On a small robot's back an open box, 58 mm wide and 61 high, houses the control board, and this part closes it. From the centre of the opening, two posts for 2.2 mm tapping screws stand 25.5 mm to each side at mid-height. The board, 42 x 50 mm, faces the opening, and its tallest plug ends about 9 mm inside the rim. Cables leave through notches that are open to the rim on all four sides, so the part must also keep them in. It bears no load but handling, comes off whenever a lead is changed, and must let the board's warmth out. Five are needed a year, for dry rooms.

Since the notches end at the rim, a flat inner face shuts them all at once, and the cover needs no lip or cut-outs. It is a plain PETG plate of 58 x 61 mm, printed without supports with its outer face on the bed, which makes the visible side the smooth one.

At 2 mm it is stiff enough for handling, and two screws at mid-height hold it, so it comes off quickly.

Five upright slots lie over the board, each 2 mm wide and 26 long, at 5 mm pitch. Together they open 260 mm² for warm air, while the 3 mm bars between them keep the plate whole and the narrow slots keep fingers away from the plugs.

The part in build123d (millimetres):

```python
"""Backpack cover. The centre of the box's opening lies at (0, 85, 50.5); +y points out of the box and +z up."""

from collections import namedtuple
from build123d import *

X, Y, Z = Vector(1, 0, 0), Vector(0, 1, 0), Vector(0, 0, 1)
ADD, CUT = Mode.ADD, Mode.SUBTRACT
FOOTED = (Align.CENTER, Align.CENTER, Align.MIN)
SIDES = {1: "left", -1: "right"}
WALL = 2
Screw = namedtuple("Screw", "bought d length head high pilot finish countersunk", defaults=(False,))  # a countersunk screw's length holds its head
SCREWS = {
    "Ear screw": Screw("washer-head tapping screw 2.2 x 9.5, flange 6, thread-forming", 2.2, 9.5, 4.2, 2, 1.75, "zinc steel"),
    "Ear bolt": Screw("ISO7045 M2.5x30", 2.5, 30, 5, 2.1, None, "zinc steel"),
    **{name: Screw(f"ISO7380 M3x{n}", 3, n, 5.7, 1.65, None, "blackened steel")
       for name, n in (("Horn screw", 6), ("Fork horn screw", 8), ("Long horn screw", 10), ("Hub horn screw", 12), ("Hip horn screw", 16))},
    "Pad screw": Screw("ISO4762 M3x14", 3, 14, 5.5, 3, None, "blackened steel"),
    "Short screw": Screw("TAPPING 2.2x6.5", 2.2, 6.5, 4.2, 1.8, 1.75, "zinc steel"),
    "Cover screw": Screw("TAPPING 2.2x9.5", 2.2, 9.5, 4.2, 1.8, 1.75, "zinc steel"),
    "Wrist screw": Screw("TAPPING 2.2x16", 2.2, 16, 4.2, 1.8, 1.75, "zinc steel"),
    "Thigh screw": Screw("TAPPING 2.9x9.5", 2.9, 9.5, 5.5, 2.3, 2.3, "zinc steel"),
    "Retainer screw": Screw("countersunk tapping screw 2.2 x 6, thread-forming", 2.2, 6, 3.8, 0.8, 1.75, "zinc steel", True),
    "Deck screw": Screw("thread-forming countersunk screw DIN 7500 M, M3 x 8", 3, 8, 5.6, 1.3, 2.4, "blackened steel", True),
    "Latch screw": Screw("ISO7045 M2x6", 2, 6, 4, 1.6, None, "zinc steel"),
    "Neck screw": Screw("TAPPING 1.7x5", 1.7, 5, 3.2, 1.4, 1.35, "zinc steel"),
    "Catch screw": Screw("TAPPING 1.7x6", 1.7, 6, 3.2, 1.4, 1.35, "zinc steel"),
    "Nod arm screw": Screw("TAPPING 1.7x10", 1.7, 10, 3.2, 1.4, 1.35, "zinc steel"),
    "Long neck screw": Screw("TAPPING 1.7x12", 1.7, 12, 3.2, 1.4, 1.35, "zinc steel"),
    **{f"Cap screw {n}": Screw(f"thread-forming socket cap screw DIN 7500 E, M3 x {n}", 3, n, 5.5, 3, 2.4, "blackened steel") for n in (8, 10, 12, 16)},
}
Row = namedtuple("Row", "screw seats out grip sink play", defaults=(0, 0.35))
BOARD_STAND = 5
BEAM_REAR = 45
PACK_HALF, PACK_DEPTH, PACK_Z = 29, (BEAM_REAR, 85), (20, 81)
PACK_COVER_SCREWS = Row("Cover screw", [(s * (PACK_HALF - 3.5), PACK_DEPTH[1] + WALL, sum(PACK_Z) / 2) for s in SIDES], Y, WALL)
ARM_BOARD = Plane((0, PACK_DEPTH[0] + WALL + BOARD_STAND, sum(PACK_Z) / 2), x_dir=X, z_dir=Y)


def both(half):
    """A whole outline from its half at +x."""
    return [*half, *((-u, v) for u, v in reversed(half))]


def prism(axis, outline, span, mode=ADD, rounds=()):
    """An outline, with round ends (u, v, r), drawn along an axis through span."""
    plane, way = {"x": (Plane.YZ, X), "y": (Plane.XZ, Y), "z": (Plane.XY, Z)}[axis]
    with BuildSketch(Plane(way * min(span), plane.x_dir, plane.z_dir)) as section:
        turn = sum(a[0] * b[1] - a[1] * b[0] for a, b in zip(outline, outline[1:] + outline[:1]))
        Polygon(*(outline if turn > 0 else outline[::-1]), align=None)
        for u, v, r in rounds:
            with Locations((u, v)):
                Circle(r)
    extrude(section.sketch, amount=abs(span[1] - span[0]), dir=way, mode=mode)


def pin(start, way, d, length, mode=ADD, lead=0.0):
    """A cylinder from start; lead chamfers its far end."""
    with Locations(Plane(start, z_dir=way)):
        Cylinder(d / 2, length - lead, align=FOOTED, mode=mode)
        if lead:
            with Locations((0, 0, length - lead)):
                Cone(d / 2, d / 2 - lead, lead, align=FOOTED, mode=mode)


def bore(start, way, d, depth, lead=0.0):
    """A round hole from start; lead chamfers its mouth."""
    pin(start, way, d, depth, CUT)
    if lead:
        with Locations(Plane(start, z_dir=way)):
            Cone(d / 2 + lead, d / 2, lead, align=FOOTED, mode=CUT)


def holes(*rows):
    """Clearance holes and counterbores for rows of screws."""
    for row in rows:
        screw = SCREWS[row.screw]
        for seat in row.seats:
            bore(seat, -row.out, screw.d + row.play, row.grip, (screw.head - screw.d - row.play) / 2 * screw.countersunk)
            if row.sink:
                bore(seat, row.out, screw.head + 0.6, row.sink)


def tray_cover(outline, y, cover_screws, board):
    """A plain cover, with a row of vents over the board."""
    prism("y", outline, (y, y + WALL))
    with Locations((0, y + WALL / 2, board.origin.Z + 6)):
        with GridLocations(5, 1, 5, 1):
            Box(2, WALL, 26, mode=CUT)
    holes(cover_screws)


PACK = both([(PACK_HALF, PACK_Z[1]), (PACK_HALF, PACK_Z[0])])

with BuildPart() as cover:
    tray_cover(PACK, PACK_DEPTH[1], PACK_COVER_SCREWS, ARM_BOARD)

result = cover.part
```
